- Job: the fixed track in each leg of a driverless reach truck, along which the mast's carriage rolls out and back.
- Datum: the leg's inner wall, a 15 mm steel plate, and the roller's centre height. The wall's lower edge is 75 mm below that centre.
- Roller: 119.6 mm diameter, 30 mm wide, its face 18.3 to 48.3 mm off the wall. A plastic pad on its end stands 15.5 mm off the wall and needs a flat face to run on with 0.5 mm of play.
- Load: up to 24 kN down under a front roller, about 12 kN up under a rear one.
- Length: from a removable track, which ends 1,500 mm behind the leg's tip, to the tip.
- A gear rack lies on the wall from 75 mm above the roller's centre. The carriage's side plate runs 53 mm off the wall, and loads pass 60 mm off it.
- A stop block, 100 × 50 mm with two M10 screws 50 mm apart, is centred 25 mm from the tip.
- Indoor, dusty floor. 300 a year.

The roller is pushed both down and up, so it needs a track above and below it. A channel gives both, and its web is the face for the side pad. I saw it from 150 × 50 × 15 S355 stock and weld its back to the wall. Square back edges would leave no place for the welds: a fillet above would hold the rack off its seat, and below, the wall ends flush with the channel. So both back edges have an 8 mm × 45° bevel along their whole length, filled with weld and ground flush.

Inside, the flanges stand 120 mm apart, which leaves the roller 0.4 mm. The 15 mm web puts its face 0.5 mm from the pad.

The flange sets the thickness. The roller presses 18.3 mm out from the web; spread over about 60 mm of length, 24,000 × 18.3 / (60 × 15² / 6) = 195 MPa. A 10 mm flange would see about 440 MPa and yield. At 15 mm the channel fills the height up to the rack, which can rest on it.

The 50 mm flanges cover the roller's face and stay 3 mm clear of the carriage's side plate and 10 mm clear of passing loads. Two M10 threads through the web, 25 mm from the front end, take the stop block.

The part in CadQuery (millimetres):

```python
"""Reach rail."""

import cadquery as cq

LEG_TIP = 1200
RAIL_DEPTH = 150
RAIL_FLANGE = 50
RAIL_WALL = 15
WELD_BEVEL = 8
ROLLER_D = 119.6
REACH = 1200
REACH_ROLLER_X = (-625, -110)
RAIL_JOINT = -300
STOP_L = 50
STOP_SCREW_Z = (-25, 25)
STOP_X = REACH_ROLLER_X[1] + REACH + (ROLLER_D + STOP_L) / 2


def channel(plane):
    """The rails' section: its back lies on u = 0, its flanges point to -u."""
    outer = RAIL_DEPTH / 2
    inner = outer - RAIL_WALL
    return plane.polyline([
        (0, -outer),
        (0, outer),
        (-RAIL_FLANGE, outer),
        (-RAIL_FLANGE, inner),
        (-RAIL_WALL, inner),
        (-RAIL_WALL, -inner),
        (-RAIL_FLANGE, -inner),
        (-RAIL_FLANGE, -outer),
    ]).close()


rail = (
    channel(cq.Workplane("YZ", origin=(RAIL_JOINT, 0, 0)))
    .extrude(LEG_TIP - RAIL_JOINT)
    .faces(">Y").edges("|X").chamfer(WELD_BEVEL)  # both back edges, for welds that are ground flush
)
stop_screws = (
    cq.Workplane("XZ")
    .pushPoints([(STOP_X, z) for z in STOP_SCREW_Z])
    .circle(10 / 2)
    .extrude(RAIL_WALL)
)

result = rail.cut(stop_screws)
```
